In a robot's elbow a small servo motor turns a hollow shaft 52 mm away through an HTD 5M belt, 9 mm wide and 230 mm long, at a reduction of 1.5 to a 30-tooth pulley. This piece drives the belt. The motor's shaft is 14 mm across and runs 26 mm past its shoulder, with a 5 mm key and an M5 thread in its end for a screw and a 35 mm washer. From that shoulder, the belt's middle lies at 21.3 mm and a fixed guard at 33.5 mm. The motor gives 3.8 N m at its peak, reverses constantly and reaches 5625 rpm. The drive is enclosed and dry, and 600 pulleys are needed a year.

A reduction of 1.5 from 30 teeth means 20 teeth here, 30.7 mm across their tips. The peak belt pull is 3.8 / 0.0159 m = 239 N, and about nine teeth share it. Aluminium 6061-T6 carries that and adds little inertia.

The body is turned, and the grooves are milled from the open end. The toothed face is 10.5 mm wide, which leaves the 9 mm belt about 0.7 mm on each side. A 36 mm hub behind the teeth is one flange, and the 35 mm washer is the other, so no separate flanges are pressed on.

The pulley is 26.5 mm long, half a millimetre more than the shaft, so the end screw clamps it hard against the shoulder. The bore is 14.02 mm. The keyway lies under a tooth groove and leaves 3.8 mm of metal there, and still 3.5 mm between its corners and the grooves on either side.

The model, in FreeCAD:

```python
"""Motor pulley."""

import math
import FreeCAD as App
import Part
from FreeCAD import Vector

UP = Vector(0, 0, 1)


def polar(radius, angle, centre=(0, 0)):
    return centre[0] + radius * math.cos(math.radians(angle)), centre[1] + radius * math.sin(math.radians(angle))


LEAD_IN = 0.5
FIT = 0.04

SHAFT = 14
SHAFT_OUT = 30
PILOT_HIGH = 3
KEY = 5  # DIN 6885, square
KEYWAY = (SHAFT + KEY) / 2 - 0.2  # From the axis to the floor of the keyway in a hub
SHOULDER = PILOT_HIGH + 1

BELT_PITCH = 5
PITCH_LINE = 0.57
SMALL_TEETH = 20
GAP_RADIUS, TIP_RADIUS, TIP_APART, TOOTH_DEPTH = 1.6, 0.48, 4.2, 2.2  # the HTD 5M groove: a round root, flared flanks, and round tips with their centres so far apart
PULLEY_FACE = 10.5
SMALL_PULLEY = SMALL_TEETH * BELT_PITCH / math.pi - 2 * PITCH_LINE
END_PLAY = 0.5


def wrap(outline, level):
    """The wire round an outline's circles."""
    pairs = list(zip(outline, outline[1:] + outline[:1]))
    normals = [math.degrees(math.atan2(b[1] - a[1], b[0] - a[0]) - math.acos((a[2] - b[2]) / math.dist(a[:2], b[:2]))) for a, b in pairs]
    edges = []
    for (a, b), before, after in zip(pairs, normals[-1:] + normals, normals):
        turn = (after - before) % 360 - 360 * (a[2] < 0)
        bend = [Vector(*polar(a[2], before + turn * k / 2, a), level) for k in range(3)]
        edges.append(Part.Arc(*bend).toShape())
        edges.append(Part.makeLine(bend[-1], Vector(*polar(b[2], after, b), level)))
    return Part.Wire(edges)


def tooth_gaps(teeth, d, floor, top):
    """Each groove flares from its root round both tips, and ends in the air outside the rim."""
    tip = d / 2 - TIP_RADIUS + 0.02
    half = math.degrees(math.asin(TIP_APART / 2 / tip))
    side = [(*polar(tip, half), -TIP_RADIUS), (*polar(d / 2 + GAP_RADIUS + 0.1, 1.45 * half), GAP_RADIUS)]
    groove = [(d / 2 - TOOTH_DEPTH + GAP_RADIUS, 0, GAP_RADIUS), *((u, -v, r) for u, v, r in side), *side[::-1]]
    gap = Part.Face(wrap(groove, floor)).extrude(UP * (top - floor))
    return [gap.rotated(Vector(0, 0, 0), UP, 360 * k / teeth) for k in range(teeth)]


MOTOR_BORE, SHAFT_END = (SHAFT + FIT / 2) / 2, SHAFT_OUT - SHOULDER + END_PLAY
MOTOR_PULLEY_PROFILE = [
    (MOTOR_BORE, LEAD_IN),
    (MOTOR_BORE + LEAD_IN, 0),
    (18 - LEAD_IN, 0),
    (18, LEAD_IN),
    (18, SHAFT_END - PULLEY_FACE),
    (SMALL_PULLEY / 2, SHAFT_END - PULLEY_FACE),
    (SMALL_PULLEY / 2, SHAFT_END),
    (MOTOR_BORE + LEAD_IN, SHAFT_END),
    (MOTOR_BORE, SHAFT_END - LEAD_IN),
]
MOTOR_PULLEY_CUTS = tooth_gaps(SMALL_TEETH, SMALL_PULLEY, SHAFT_END - PULLEY_FACE, SHAFT_END)

points = [Vector(r, 0, z) for r, z in MOTOR_PULLEY_PROFILE]
pulley = Part.Face(Part.makePolygon(points + points[:1])).revolve(Vector(0, 0, 0), UP, 360)
for cut in MOTOR_PULLEY_CUTS:
    pulley = pulley.cut(cut)

keyway = Part.makeBox(KEYWAY, KEY + FIT, SHAFT_END, Vector(0, -(KEY + FIT) / 2, 0))
pulley = pulley.cut(keyway)

result = pulley.removeSplitter()
Part.show(result)
```
